- Main body of a survey drone's right wing; 300 a year.
- Datum: aircraft's middle plane, root leading edge and chord line; mm.
- Section: 12% thick, 3% camber; chord 286 at 130 out, 244 at 1,100 out, the limit of the span.
- Root plate: its outer face is 133 out.
- Two carbon sleeves run outward, 7 above the chord line: 22 diameter, 68 aft, to 860 out; 18 diameter, 177 aft, to 500 out. They carry the bending.
- Rotor-boom holder: 29 diameter, 365 out, 2 to 300 aft, axis 2 below to 3 above chord; rings both sleeves.
- Separate covers close the underside, on a seat 7 above the chord line.
- Aileron: 480 to 980 out, hinged at 78% chord, 1 under the top skin.
- Servo: 28 x 30 x 12, driving the aileron at 690 out. Cables run from root to boom and servo.
- Lift: up to 110 N, centred 560 out.

The sleeves take the bending, so this piece has to hold the section's shape and pass the air load to them. I mould it in foam with a 4.5 mm skin.

Everything inside opens downward: sleeve grooves, boom channel, cable ways, servo pocket and seven bays. One core forms them all, and the sleeves and cables are laid in before the covers close the wing into a box. Foam ribs of 6 to 12 mm stay between most bays, and a broader block stays round the boom holder. The cover's opening widens downward by 2° a side, to free the core.

The boom holder nearly fills the wing's depth of about 33 mm. Ahead of 29 mm and aft of 170 mm the foam over it would run out to a feather edge, so there I cut a clean 20 mm slot instead. The trailing edge is 3 mm thick, so that foam fills it. The tip is solid and turns up by 20 mm.

The part in CadQuery (millimetres):

```python
"""Right wing."""

import math

import cadquery as cq

SPAN, NOSE, CHORD, THICK, CAMBER = (130, 1100), (0, 0), (286, 244), 0.12, 0.03
HINGE, FLAP, HINGES, HORN, HORN_SEAT, SERVO_Z = 0.78, (480, 980), (510, 735, 950), 690, 12, 0  # aileron
WING_TIP = [(1000, 0, 0, 0.12, 0.03, 0), (1020, 1, 0, 0.12, 0.03, 0), (1040, 4, 0, 0.115, 0.03, 0), (1058, 14, 2, 0.1, 0.03, 1),
            (1074, 32, 7, 0.085, 0.028, 4), (1087, 66, 13, 0.07, 0.022, 8), (1096, 118, 18, 0.06, 0.014, 11), (1100, 185, 20, 0.06, 0.005, 13)]
WING_Z, INCIDENCE, TIP_SECTIONS = 258, 1, 11
TRAILING_EDGE = 3  # blunt, for the foam to fill it
ROOT_X, RIB = SPAN[0], 3
WING_WALL, FOAM_DRAFT, GLUE = 4.5, 2, 0.1
SPAR_Z = 7  # the spars' axes and the covers' seat, above the chord
MAIN_SPAR, REAR_SPAR = (68, 22, 860), (177, 18, 500)  # y, sleeve, sleeve_end
SPARS = (MAIN_SPAR, REAR_SPAR)
COVER_FRONT, COVER_BACK, COVER_END, COVER_RIM = 15, 0.73, 990, 6  # the back as a share of the chord
BAYS = [(128, 238), (244, 343), (387, 506), (512, 628), (640, 704), (710, 848), (860, 984)]  # hollows between the wing's ribs
SERVO_BAY, SERVO_BAY_BACK = 4, 92  # the bay that stops short of the servo
DUCT_Y, DUCT_Z = (86, 160), (-2, 16)  # cable way through the ribs
HOSE_WAY = ((83, 92), (3, 11))  # behind the main sleeve, through the outer ribs
SENSOR = (20, 16, 8)
SENSOR_AT = (198, 148, 16)
HINGE_DEPTH = 1
HINGE_GAP = 0.8
HINGE_W = 16
HINGE_LEAF = 13
HINGE_KNUCKLE = 3
HORN_DROP = 13
SERVO_X = (-32, -4)
SERVO_Y = (-23, 7)
SERVO_LUG = 8
SERVO_ARM = 16
SERVO_TRAY = 7.6
ROD_LENGTH = 70
ROD_OFFSET = 3.4
SERVO_MID_X = sum(SERVO_X) / 2
BOOM_X = 365
BOOM_Z = 256
SADDLE_Y, SADDLE_D = (2, 300), 29
SADDLE_RING = 2.6
SADDLE_ROOF, SADDLE_SLOT = (29, 170), 20  # ahead and aft of the roof the foam would run out thin over the saddle, and is slotted
WING_START = ROOT_X + RIB
ON_WING = cq.Location((0, 0, WING_Z), (1, 0, 0), -INCIDENCE)
ON_BOOM = cq.Location((BOOM_X, 0, BOOM_Z))


def slab(x0, x1, y0, y1, z0, z1):
    return cq.Solid.makeBox(x1 - x0, y1 - y0, z1 - z0, cq.Vector(x0, y0, z0))


def spread(a, b, count):
    return [a + (b - a) * k / (count - 1) for k in range(count)]


def outline(points, radius):
    """A flat sketch through the points, with round corners."""
    return cq.Sketch().polygon([*points, points[0]]).vertices().fillet(radius)


def window(u0, u1, v0, v1, radius):
    return outline([(u0, v0), (u1, v0), (u1, v1), (u0, v1)], radius)


def prism(sketch, plane, start, end):
    return cq.Workplane(plane).workplane(offset=start).placeSketch(sketch).extrude(end - start)


def row_at(rows, at):
    """The row at a place between the given ones, on curves that never overshoot them."""
    keys = [r[0] for r in rows]
    k = min(max(sum(key <= at for key in keys) - 1, 0), len(rows) - 2)
    h = keys[k + 1] - keys[k]
    t = (at - keys[k]) / h

    def slope(i, c):
        p, q = ((rows[j + 1][c] - rows[j][c]) / (keys[j + 1] - keys[j]) for j in (max(i - 1, 0), min(i, len(rows) - 2)))
        return 2 * p * q / (p + q) if p * q > 0 else 0

    return [(1 + 2 * t) * (1 - t) ** 2 * rows[k][c] + t * (1 - t) ** 2 * h * slope(k, c)
            + t * t * (3 - 2 * t) * rows[k + 1][c] + t * t * (t - 1) * h * slope(k + 1, c) for c in range(1, len(rows[0]))]


def station(x):
    """The nose's y and the chord at x."""
    t = (x - SPAN[0]) / (SPAN[1] - SPAN[0])
    return [a + (b - a) * t for a, b in (NOSE, CHORD)]


def height(f, side, chord, thick, camber):
    """NACA four-digit section with a blunt trailing edge: z at the share f of the chord, above (1) or below (-1)."""
    half = 5 * thick * (0.2969 * math.sqrt(f) - 0.126 * f - 0.3516 * f**2 + 0.2843 * f**3 - 0.1036 * f**4)
    mean = camber * ((0.8 * f - f * f) / 0.16 if f < 0.4 else (0.2 + 0.8 * f - f * f) / 0.36)
    return chord * (mean + side * half) + side * f * TRAILING_EDGE / 2


def foil(chord, thick, camber, count=14):
    shares = [(k / count) ** 2 for k in range(count + 1)]
    return [(f * chord, height(f, side, chord, thick, camber)) for side, run in ((1, shares[::-1]), (-1, shares[1:])) for f in run]


def spline(points):
    return cq.Edge.makeSpline(points, parameters=list(range(len(points))))


def foil_wire(points):
    return cq.Wire.assembleEdges([spline(points), cq.Edge.makeLine(points[-1], points[0])])


def skin_at(x, f, side):
    nose, chord = station(x)
    return cq.Vector(x, nose + f * chord, height(f, side, chord, THICK, CAMBER))


def panel_section(x, rows=None):
    nose, chord = station(x)
    back, rise, thick, camber, over = row_at(rows, x) if rows else (0, 0, THICK, CAMBER, 0)
    return foil_wire([cq.Vector(x, nose + back + u, rise + v) for u, v in foil(chord + over - back, thick, camber)])


def inner_section(x, wall, shares):
    """The room under the skin, between two shares of the chord."""
    upper, lower = ([skin_at(x, f, side) - cq.Vector(0, 0, side * wall)
                     for f in (u * u for u in spread(*map(math.sqrt, shares), 9))] for side in (1, -1))
    return cq.Wire.assembleEdges([spline(upper), cq.Edge.makeLine(upper[-1], lower[-1]),
                                  spline(lower[::-1]), cq.Edge.makeLine(lower[0], upper[0])])


def straight_skin(x0, x1):
    return cq.Solid.makeLoft([panel_section(x0), panel_section(x1)])


def tip_stations(rows, count):
    """Evenly along the leading edge, and so closer together toward the end, where it turns aft."""
    along = [(x + back / 2, x) for x, back, *_ in rows]
    return [row_at(along, s)[0] for s in spread(along[0][0], along[-1][0], count)]


def tip_skin(rows, count):
    return cq.Solid.makeLoft([panel_section(x, rows) for x in tip_stations(rows, count)])


def on_hinge(x):
    """The place on the hinge line at x: its own x runs along the hinge."""
    a, b = (skin_at(s, HINGE, 1) - cq.Vector(0, 0, HINGE_DEPTH) for s in FLAP)
    way = (b - a).normalized()
    origin = a + (b - a) * ((x - a.x) / (b.x - a.x))
    return cq.Location(cq.Plane(origin, way, cq.Vector(0, 0, 1) - way * way.z))


def on_leaf(x):
    """As on_hinge, tilted to lie in the upper face."""
    way = skin_at(x, HINGE + 0.01, 1) - skin_at(x, HINGE - 0.01, 1)
    return on_hinge(x) * cq.Location((0, 0, 0), (1, 0, 0), math.degrees(math.atan2(way.z, way.y)))


def on_servo():
    """The place of the servo; its lever and the horn both hang straight down at neutral."""
    hinge = on_hinge(HORN)
    servo_z, pin_z = SERVO_Z - hinge.toTuple()[0][2], -HORN_SEAT - HORN_DROP
    slope = math.asin((pin_z - servo_z + SERVO_ARM) / ROD_LENGTH)
    return hinge * cq.Location((0, -ROD_LENGTH * math.cos(slope), servo_z))


def leaf_recesses():
    u, v = HINGE_W / 2 + 0.3, HINGE_LEAF + 0.5
    corners = [cq.Vector(*p, -HINGE_KNUCKLE / 2) for p in ((-u, -v), (u, -v), (u, v), (-u, v))]
    floor = cq.Face.makeFromWires(cq.Wire.makePolygon(corners, close=True))
    return [cq.Solid.extrudeLinear(floor.moved(on_leaf(x)), cq.Vector(0, 0, 10)) for x in HINGES]


def flap_cut_out():
    """What lies behind the hinge line, along the flap."""
    behind = slab(-400, 400, -HINGE_GAP, 120, -40, 20).moved(on_hinge(HORN))
    return behind.intersect(slab(*FLAP, -50, 1100, -60, 60))


def servo_pocket():
    face = window(SERVO_X[0] - 3, ROD_OFFSET + 3, SERVO_Y[0] - SERVO_LUG - 0.5, SERVO_Y[1] + SERVO_LUG + 0.5, 2)
    return prism(face, "XY", -25, SERVO_TRAY).val().moved(on_servo())


def cover_back(x):
    return COVER_BACK * station(x)[1]


def cover_prism(x0, x1):
    """The room of a cover: below the seat, and wider toward the underside."""
    corners = [(x0, COVER_FRONT), (x1, COVER_FRONT), (x1, cover_back(x1)), (x0, cover_back(x0))]
    seat = cq.Wire.makePolygon([cq.Vector(*p, SPAR_Z) for p in corners], close=True)
    grow = 25 * math.tan(math.radians(FOAM_DRAFT))
    mouth = seat.offset2D(grow, "intersection")[0].moved(cq.Location((0, 0, -25)))
    return cq.Solid.makeLoft([seat, mouth], True)


def wing_bays():
    room = cq.Solid.makeLoft([inner_section(x, WING_WALL, (0.05, 0.78)) for x in (ROOT_X - 10, WING_TIP[0][0])])
    (sx, sy, sz), (w, length, _) = SENSOR_AT, SENSOR
    pad = slab(sx - w / 2, sx + w / 2, sy - length / 2, sy + length / 2, sz, 45)
    front, bays = COVER_FRONT + COVER_RIM, []
    for k, (x0, x1) in enumerate(BAYS):
        back0, back1 = (SERVO_BAY_BACK if k == SERVO_BAY else cover_back(x) - COVER_RIM for x in (x0, x1))
        plan = outline([(x0, front), (x1, front), (x1, back1), (x0, back0)], 5)
        bays.append(prism(plan, "XY", -20, 40).intersect(room).cut(pad))
    return bays


def wing_ways():
    """The grooves for the spar sleeves, the cable duct and the hoses' way, which the wing and its covers share."""
    lead_y = on_servo().toTuple()[0][1] + sum(SERVO_Y) / 2
    duct_end = BAYS[SERVO_BAY - 1][0] + 10
    sleeves = [cq.Workplane("YZ", origin=(ROOT_X, y, SPAR_Z)).circle((sleeve + GLUE) / 2).extrude(sleeve_end + 1 - ROOT_X)
               for y, sleeve, sleeve_end in SPARS]
    return [*sleeves,
            prism(window(*HOSE_WAY[0], *HOSE_WAY[1], 2), "YZ", BAYS[SERVO_BAY - 1][1] - 10, BAYS[-1][0] + 10),
            prism(window(*DUCT_Y, *DUCT_Z, 3), "YZ", BAYS[0][1] - 10, duct_end),
            prism(window(lead_y - 7, lead_y + 7, -3, SPAR_Z + 1, 2), "YZ", BAYS[SERVO_BAY - 1][1] - 10, HORN + SERVO_MID_X)]


def saddle_channel():
    r = SADDLE_D / 2 + GLUE / 2
    boom = ON_WING.inverse * ON_BOOM
    rooms = [cq.Workplane("XZ", origin=(0, -20, 0)).center(0, -20).slot2D(40 + 2 * r, 2 * r, 90).extrude(-SADDLE_Y[1] - 40)]
    for spar_y, sleeve, _ in SPARS:
        _, y, z = (boom.inverse * cq.Location((BOOM_X, spar_y, SPAR_Z))).toTuple()[0]
        d = sleeve + 2 * (SADDLE_RING + GLUE)
        rooms.append(cq.Workplane("YZ").center(y, z - 20).slot2D(40 + d, d, 90).extrude(r + GLUE, both=True))
    slots = [window(BOOM_X - SADDLE_SLOT / 2, BOOM_X + SADDLE_SLOT / 2, *y, 8) for y in ((-20, SADDLE_ROOF[0]), (SADDLE_ROOF[1], SADDLE_Y[1]))]
    rear_y, rear_sleeve, _ = REAR_SPAR
    ring = rear_sleeve / 2 + SADDLE_RING + 0.5
    slots.append(window(BOOM_X - r - 2 * GLUE, BOOM_X + r + 2 * GLUE, rear_y - ring, rear_y + ring, 1))
    return [*(room.val().moved(boom) for room in rooms), *(prism(slot, "XY", -20, 30) for slot in slots)]


def wing_outside():
    wing = cq.Workplane(obj=straight_skin(WING_START, WING_TIP[0][0]))
    wing = wing.union(tip_skin(WING_TIP, TIP_SECTIONS)).cut(flap_cut_out())
    for recess in leaf_recesses():
        wing = wing.cut(recess)
    return wing


def wing_rooms():
    """All that is open to the underside."""
    return [cover_prism(ROOT_X, COVER_END), *wing_bays(), *wing_ways(), *saddle_channel(), servo_pocket()]


def make_left_wing():
    wing = wing_outside()
    for room in wing_rooms():
        wing = wing.cut(room)
    return wing


result = make_left_wing().mirror("YZ")
```
